A coolant pump has to start with its first impeller above the liquid. A four-bladed screw below the impeller lifts the coolant; we need the tube in which it turns. Heights are from the ledge inside the inlet cup on which the tube stands.

- Ledge: opening 58 mm, flat out to 62.3 mm diameter. Tabs of a strainer reach 29.2 mm from the axis just above it.
- Screw: 40 mm across, from 23 to about 31 mm high, turning at 3,420 rpm. It must not touch.
- The floor of the first pump casing lies at 40.4 mm, with a 40 mm hole. That casing must rest on the cup's rim, not on the tube.
- The cup has air vents at 35.4 mm, and the lowest coolant surface is at 32.4 mm. The screw must not draw air from them.
- Make 10,000 a year, for water-based coolant at 0 to 80 °C.

With the vents 3 mm above the lowest coolant surface, an open screw would draw air. The tube therefore closes off the way from the ledge to just under the first casing.

It is drawn from 0.8 mm stainless 304 as a stepped cup, bell upward, and its bottom is cut out. Laser welding fixes it to the ledge.

The upper part has a bore of 42.4 mm, 1.2 mm clear of the screw's blades all round. It stays straight from the top to below the screw. A cone then widens to a bell 61.5 mm across. The bell's 59.9 mm bore surrounds the 58 mm opening, so all the strained liquid enters, and it clears the strainer's tabs. Its rim stands on the flat of the ledge.

The tube is 40.1 mm long and ends 0.3 mm below the casing's floor. If it touched, it could hold the casing off the cup's rim. Whether air enters at this gap at the lowest level is to be tested. Radii of 4 mm at both ends of the cone suit the draw.

The model, in OpenSCAD:

```openscad
// Priming tube. Drawn bell upward, which is upside down: z = 0 is its upper end in the pump, and the bell's rim is at z = 40.1.
// Turned over, it stands with that rim on the inlet cup's ledge, and shuts the vents off from the suction.
// INLET_H, LEDGE_Z and TUBE_TOP are heights in the pump, from a level 4.6 mm below the ledge's upper face.

$fn = 180;

SHELL_T = 0.8;
FOOT_H = 5;
INLET_H = 50;
INLET_T = 1.5;
LEDGE_Z = 3.1;
// the bell's cone is counted from the tube's top
TUBE_D = 44;
BELL_D = 61.5;
BELL_FROM = 22;
BELL_TO = 33;
TUBE_TOP = INLET_H - FOOT_H - 0.3;
TUBE_H = TUBE_TOP - LEDGE_Z - INLET_T;

BEND_R = 4;  // both bends, on the outer face
BEND_STEPS = 16;
BELL_ANGLE = atan2((BELL_D - TUBE_D) / 2, BELL_TO - BELL_FROM);  // the cone's slope from the axis
BEND_L = BEND_R * tan(BELL_ANGLE / 2);  // from a corner to the start of its bend

function polar(r, angle) = [r * cos(angle), r * sin(angle)];

function arc(centre, r, from, to) =
    [for (k = [0 : BEND_STEPS]) centre + polar(r, from + (to - from) * k / BEND_STEPS)];

// The sheet's face at depth t under its outer face, from the bottom up.
function face(t) = concat(
    [[TUBE_D / 2 - t, 0]],
    arc([TUBE_D / 2 + BEND_R, BELL_FROM - BEND_L], BEND_R + t, 180, 180 - BELL_ANGLE),
    arc([BELL_D / 2 - BEND_R, BELL_TO + BEND_L], BEND_R - t, -BELL_ANGLE, 0),
    [[BELL_D / 2 - t, TUBE_H]]
);

function reversed(points) = [for (k = [len(points) - 1 : -1 : 0]) points[k]];

module tube() {
    rotate_extrude()
        polygon(concat(face(0), reversed(face(SHELL_T))));
}

tube();
```
